This is the lid of a quadcopter's body; 300 are needed a year. From its centre, nose toward -y, it meets M3 posts at (±42, 0), (±64, ±42), (±42.5, ±65), (±19.5, -103), (±17, -142.5) and (±18.3, 142) mm. Four 20 mm square arms lie under it on the diagonals, each with M5 screws at 71 and 131.5 mm; a hard pull-out puts 363 N on the outer one. Upright cheeks flank each arm at 122.5 mm, with slots 15.6 x 3.3 mm. Wall pegs of 7 x 3 mm rise 86 mm out, 15.5 mm aside toward the x axis. Two 3 mm camera cheeks, 20 mm apart, have tabs 8 and 5 mm long at y -131 and -147. A battery socket, 23 x 12.5 mm with M3 screws at ±16.3 mm, sits at y 128.5. A 1.5 kg pack, 58 mm wide, is strapped on top with 20 mm webbing, on four rubber pads 3 mm thick, and warm boards lie below.

The plate ties four arms together and carries the pack, so it is 3 mm aluminium 6061, which also suits the cheeks' 3.3 mm slots. All its features go straight through, so a laser cuts it in one pass. Its edges are then broken to spare hands and straps, and it is anodised.

A lobe as wide as the arm runs out to 148 mm, past the outer screw, where the arm presses against it. Tabs 14 mm wide reach 3 mm beyond each flank into the cheeks, with small round reliefs in their corners so that the cheeks seat flat.

Strap slots of 34 x 3.5 mm stand at ±32 mm, just outside the pack. Peg slots have 0.25 mm of play all round, and the camera tabs' slots 0.15 mm in all. Vents over the boards and in the tail let warm air out; the pads hold the pack 3 mm clear of them.

The part in build123d (millimetres):

```python
"""Top plate."""

import math
from build123d import *

PLATE = 3
CUTTER_R = 1.1                  # radius of the reliefs beside the cheek tabs, and of the nose notch's inner corners
M3_CLEAR = 3.2
M5_CLEAR = 5.5
TUBE = 20
ROOT_SCREWS = (71, 131.5)
LOBE_R = 148
LOBE_ROUND = 8
CHEEK_R = 122.5
CHEEK_TAB = 14
WAIST_X, FLANK_N, FLANK_X, SHOULDER_Y, SHOULDER_X = 47.8, 22.5, 82, 73, 41
DECK_X, NECK_Y, TAIL_Y = 24.5, 59.5, 146.5
NOSE_X, NOSE_STEP_Y, NOSE_Y, NOTCH_Y = 21, -108, -155, -139
STRAP_X, STRAP_SLOT = 32, (3.5, 34)             # under the plate, the 20 mm strap passes between the nuts that hold the boards
INNER_VENT = [(4.5, 12), (9.5, 12), (16, 19), (16, 32), (11.5, 33), (4.5, 21)]
OUTER_VENT = [(12, 50.5), (12, 45.5), (19, 37.5), (25, 37.5), (25, 43), (18, 50.5)]
TAIL_VENTS = [(0, 90, 7, 31), (12.3, 75, 5.5, 14), (12.3, 100, 5.5, 22)]        # x, y, width, length
PEG_AT, PEG = (86, 15.5), (7, 3)
WAIST_POST, FLANK_POST, SHOULDER_POST = (42, 0), (64, 42), (42.5, 65)
NOSE_POST, CAMERA_POST, TAIL_POST = (19.5, -103), (17, -142.5), (18.3, 142)
POSTS = [(sx * x, y) for x, y in (WAIST_POST, NOSE_POST, CAMERA_POST, TAIL_POST) for sx in (1, -1)] + \
        [(sx * x, sy * y) for x, y in (FLANK_POST, SHOULDER_POST) for sx in (1, -1) for sy in (1, -1)]
WALL_PLAY = 0.25
XT90_Y = 128.5
XT90_BODY = (23, 12.5)
XT90_SCREW_X = 16.3
CAMERA_GAP = 20
CAMERA_TABS = ((-131, 8), (-147, 5))
CAMERA_TAB_PLAY = 0.15
ARMS = [("rear left", 45, -1, 64), ("rear right", 135, 1, 114.5), ("front right", 225, -1, 115.5), ("front left", 315, 1, 65.5)]
QUADRANTS = [(1, 1), (-1, 1), (-1, -1), (1, -1)]


def on_arm(r, n):
    """x, y of a point on the arm of the first quadrant."""
    return (r + n) / math.sqrt(2), (r - n) / math.sqrt(2)


def across(n, x=None, y=None):
    """Where the line n of that arm meets a given x or y."""
    return (x, x - n * math.sqrt(2)) if y is None else (y + n * math.sqrt(2), y)


def flipped(points, sx=1, sy=1):
    return [(sx * p[0], sy * p[1], *p[2:]) for p in points]


def outline(points, radius=0):
    """A closed outline; a third number at a point is that corner's own radius."""
    if sum(a[0] * b[1] - a[1] * b[0] for a, b in zip(points, [*points[1:], points[0]])) < 0:
        points = points[::-1]
    with BuildSketch() as sketch:
        Polygon(*[p[:2] for p in points], align=None)
        for p in points:
            if r := p[2] if len(p) > 2 else radius:
                fillet(sketch.vertices().sort_by_distance((p[0], p[1], 0))[0], r)
    return sketch.sketch


def both_sides(half):
    return half + flipped(half, sx=-1)[::-1]


def body_plate(nose, flank, tail):
    """The plate before its vents, socket opening and peg slots are cut: arm lobes with tabs for the cheeks, screw holes, strap slots and the camera cheeks' slots."""
    half = TUBE / 2
    lobe = [(SHOULDER_X, SHOULDER_Y, 2), (*across(-half, y=SHOULDER_Y), 2), (*on_arm(LOBE_R, -half), LOBE_ROUND), (*on_arm(LOBE_R, half), LOBE_ROUND), *flank]
    shape = outline(both_sides([*nose, *flipped(lobe, sy=-1), *lobe[::-1], *tail]))
    with BuildSketch() as sketch:
        add(shape)
        with PolarLocations(CHEEK_R, 4, start_angle=45):
            Rectangle(CHEEK_TAB, TUBE + 2 * PLATE)
            with GridLocations(CHEEK_TAB + 2 * CUTTER_R, TUBE, 2, 2):
                Circle(CUTTER_R, mode=Mode.SUBTRACT)
        for r in ROOT_SCREWS:
            with PolarLocations(r, 4, start_angle=45):
                Circle(M5_CLEAR / 2, mode=Mode.SUBTRACT)
        with Locations(*POSTS):
            Circle(M3_CLEAR / 2, mode=Mode.SUBTRACT)
        with GridLocations(2 * STRAP_X, 1, 2, 1):
            RectangleRounded(*STRAP_SLOT, 1.5, mode=Mode.SUBTRACT)
        (rear_y, rear), (front_y, front) = CAMERA_TABS
        with Locations((0, rear_y)), GridLocations(CAMERA_GAP + PLATE, 1, 2, 1):
            Rectangle(PLATE + CAMERA_TAB_PLAY, rear + CAMERA_TAB_PLAY, mode=Mode.SUBTRACT)
        with Locations((0, front_y)):
            Rectangle(CAMERA_GAP + 2 * PLATE + CAMERA_TAB_PLAY, front + CAMERA_TAB_PLAY, mode=Mode.SUBTRACT)
    return sketch.sketch


nose = [(CAMERA_GAP / 2, NOTCH_Y, CUTTER_R), (CAMERA_GAP / 2, NOSE_Y, 1), (NOSE_X, NOSE_Y, 2), (NOSE_X, NOSE_STEP_Y - 5, 3), (DECK_X, NOSE_STEP_Y, 3), (DECK_X, -NECK_Y, 2)]
flank = [(*across(TUBE / 2, x=FLANK_X), 2), (*across(FLANK_N, x=FLANK_X), 2), (*across(FLANK_N, x=WAIST_X), 3)]
blank = body_plate(nose, flank, [(DECK_X, NECK_Y, 2), (DECK_X, TAIL_Y, 3)])
vents = [outline(flipped(vent, sx, sy), 2.5) for vent in (INNER_VENT, OUTER_VENT) for sx, sy in QUADRANTS]
with BuildPart() as part:
    with BuildSketch():
        add(blank)
        add(vents, mode=Mode.SUBTRACT)
        for x, y, width, length in TAIL_VENTS:
            with Locations(*{(x, y), (-x, y)}):
                RectangleRounded(width, length, 2.2, mode=Mode.SUBTRACT)
        with Locations((0, XT90_Y)):
            RectangleRounded(XT90_BODY[0] + 0.4, XT90_BODY[1] + 0.4, 2, mode=Mode.SUBTRACT)
            with GridLocations(2 * XT90_SCREW_X, 1, 2, 1):
                Circle(M3_CLEAR / 2, mode=Mode.SUBTRACT)
        with PolarLocations(PEG_AT[0], 4, start_angle=45) as arms:
            pegs = [place * Pos(0, arm[2] * PEG_AT[1]) for place, arm in zip(arms.local_locations, ARMS)]
        with Locations(*pegs):
            SlotOverall(PEG[0] + 2 * WALL_PLAY, PEG[1] + 2 * WALL_PLAY, mode=Mode.SUBTRACT)
    extrude(amount=PLATE)

result = part.part
```
